- Slide that takes 25.4 mm spheres from two chutes in turn, pushes each onto a fixed needle and lets it fall on the return. Up to 137 a minute.
- Datum: midway between the chutes, x aft, y along the stroke, z from the dropper's underside.
- Chutes: 27.5 bore at (0, ±18), in a lid whose underside is z 33.
- Needles: along y at x 0, z 19, tips at y ±50.5. Piercing takes 130 N.
- Crank: axis (46, 0), throw 14; its two 10 mm rollers reach from z 26.5 down to 18.5 and must find their place blind. The underside of its arm is z 28.5.
- Frame faces x ±18, slotted from z 9 to 23; end plates at y ±78. A slider in the front slot takes M3 at y ±17.5, z 16. Four 6 mm guide pads sit at y ±57, z 28.
- Wire gates hang at x ±10.5, y ±28, down to z 14. Their 1 mm wire runs on under the lid, closing in to x ±2.1 at y ±61, and is held by M3 button heads at x 0, y ±66 and ±73, which reach down to z 30.35.
- Sensor magnets 6 × 2 at (13, ±7), M2 screws.
- 150 a year.

The slide carries 130 N on every stroke, so it is milled from 6061-T6.

Each pocket is centred at y 32: 14 mm of stroke brings it under its chute, and 14 mm the other way drives the sphere 8.2 mm onto the needle. The sphere rides on two rails 21 mm apart, which hold its centre at needle height, z 19. Meanwhile the solid top closes the chute. On the return the sphere stays on the needle until a 26.8 mm opening comes beneath it, and two fingers strip it off.

The crank's slot runs across the stroke, 10.2 mm wide, with a 2 mm lead-in for the rollers. Since the crank pushes up to 59 mm beside the needle, 130 N makes a couple of 7.6 N m; pads 114 mm apart hold it with 67 N. Grooves clear the gate wires, and the middle is hollowed from below.

At the rear the slide itself runs in the frame's slot, where bare 6061 on bare 6061 would gall. So once milled, the slide gets 25 µm of hard anodising, with its M2 and M3 threads masked, and the same is asked of the frame's designer for the rear side. Half of each coat stands proud, so the four running faces take 0.05 mm of the 0.4 mm of play between slide and slot. At assembly the slot gets PFPE grease: permanganate from a leaking sphere can set ordinary grease alight.

The model, in CadQuery:

```python
"""Shuttle. About the chutes' line. A sphere rides on two level rails, through the gate and on to the needle. On the return, needle
or gate holds it back until the rails end under it, and two fingers strip it off above the opening."""

import math
import cadquery as cq


def pair(u, v):
    return [(u, -v), (u, v)]


def four(u, v):
    return [(u, v), (-u, v), (-u, -v), (u, -v)]


def both_sides(half):
    """An outline from its half toward +y."""
    return [*half, *((x, -y) for x, y in reversed(half))]


PITCH = {1.6: 0.35, 2: 0.4, 2.5: 0.45, 3: 0.5, 4: 0.7, 5: 0.8, 6: 1}
SPHERE_D = 25.4
CHUTE_X = 34
CHUTE_Y = 18
DROPPER_H = 33
GUIDE_LOW = 9
GUIDE_HIGH = 23
NEEDLE_Z = 19
CRANK_X = 80
CRANK_R = 14
TAIL_TOP = 27.7
TAIL_LEAD_IN = 2
ROLLER_SLOT, ROLLER_SLOT_W = 2 * (CRANK_R + 0.5), 10.2  # between the end centres, and across
POCKET_Y, SEAT_D, DROP_Y, SLIDE_PLAY = CHUTE_Y + CRANK_R, 21, 49.6, 0.2
SEAT_Z = NEEDLE_Z - math.sqrt(SPHERE_D ** 2 - SEAT_D ** 2) / 2
SHUTTLE_HALF, SHUTTLE_END, GUIDE_PADS, GUIDE_PAD_D, GUIDE_PAD_SEAT = 17.3, 63.5, [(-57, 28), (57, 28)], 6, 3
SLIDER_SCREWS = [(y, (GUIDE_LOW + GUIDE_HIGH) / 2) for y in (-17.5, 17.5)]
PRONG_WAYS = four(11, (15 + 43) / 2)
SENSOR_X = 47
MAGNET_D = 6
MAGNET_Z = 28.5
SHUTTLE_MAGNETS = pair(SENSOR_X - CHUTE_X, CRANK_R / 2)  # north up and south up: one passes under the sensor halfway to each end of the stroke


def level(z):
    return cq.Workplane("XY", origin=(0, 0, z))


half, end, r = SHUTTLE_HALF, SHUTTLE_END, SPHERE_D / 2 + 0.7
low, high, tail = GUIDE_LOW + SLIDE_PLAY, GUIDE_HIGH - SLIDE_PLAY, CRANK_X - CHUTE_X

body = level(low).rect(2 * half, 2 * end).extrude(DROPPER_H - 0.3 - low).edges("|Z").fillet(3)

# runs in the frame's rear slot: hard-anodise 0.025, threads masked
plate = (
    level(low)
    .polyline(both_sides([(tail + 24, 11), (40, 11), (25, 30), (half, 30), (half, 40), (0, 40)]))
    .close()
    .extrude(high - low)
)
for x, y, radius in [(tail + 24, 11, 6), (40, 11, 8), (25, 30, 3), (half, 30, 4.2)]:
    corners = cq.selectors.BoxSelector((x - 0.1, -y - 0.1, low), (x + 0.1, y + 0.1, high))
    plate = plate.edges("|Z").edges(corners).fillet(radius)

# brings the load close to the crank's bearing
block = level(high).center(tail + 3, 0).rect(40, 2 * 8.7).extrude(TAIL_TOP - high).edges("|Z").fillet(2)

body = body.union(plate).union(block)

# sphere pockets, their rails and the openings they drop through
back = POCKET_Y - SPHERE_D / 2
front = DROP_Y + r
body = (
    body
    .cut(level(low).pushPoints(pair(0, DROP_Y)).circle(r).extrude(DROPPER_H - low))
    .cut(level(SEAT_Z).pushPoints(pair(0, (back + front) / 2)).slot2D(front - back, 2 * r, 90).extrude(DROPPER_H - SEAT_Z))
    .cut(
        level(low)
        .pushPoints(pair(0, (POCKET_Y + DROP_Y) / 2))
        .slot2D(DROP_Y - POCKET_Y + SEAT_D, SEAT_D, 90)
        .extrude(SEAT_Z - low)
    )
    .cut(level(low).pushPoints(pair(0, end - 4)).rect(14, 8).extrude(DROPPER_H - low))
    .cut(level(SEAT_Z).pushPoints(PRONG_WAYS).slot2D(43 - 15 + 6.6, 6.6, 90).extrude(DROPPER_H - SEAT_Z))
)

# guide pads
for side in (1, -1):
    body = body.cut(
        cq.Workplane("YZ", origin=(side * half, 0, 0))
        .pushPoints(GUIDE_PADS)
        .circle(GUIDE_PAD_D / 2)
        .extrude(-side * GUIDE_PAD_SEAT)
    )

# roller slot
body = body.cut(
    level(low).center(tail, 0).slot2D(ROLLER_SLOT + ROLLER_SLOT_W, ROLLER_SLOT_W).extrude(TAIL_TOP - low)
)
lead_in_w = ROLLER_SLOT_W + 2 * TAIL_LEAD_IN
body = body.cut(  # lets the crank's rollers find their slot as the dropper goes on
    level(TAIL_TOP).center(tail, 0).slot2D(ROLLER_SLOT + lead_in_w, lead_in_w).extrude(-TAIL_LEAD_IN, taper=45)
)

body = body.cut(
    level(low).center(-2.5, 0).rect(23, 18).extrude(DROPPER_H - 3 - low).edges("|Z").fillet(5)
)

# magnets, each over a blind thread with its core hole three pitches deeper
magnets = level(MAGNET_Z).pushPoints(SHUTTLE_MAGNETS)
body = (
    body
    .cut(magnets.circle((MAGNET_D + 0.2) / 2).extrude(DROPPER_H - MAGNET_Z))
    .cut(magnets.circle(2 / 2).extrude(-5))
    .cut(magnets.circle((2 - PITCH[2]) / 2).extrude(-5 - 3 * PITCH[2]))
)

body = body.cut(
    cq.Workplane("YZ", origin=(-half, 0, 0)).pushPoints(SLIDER_SCREWS).circle(3 / 2).extrude(half - 12)
)

result = body
```
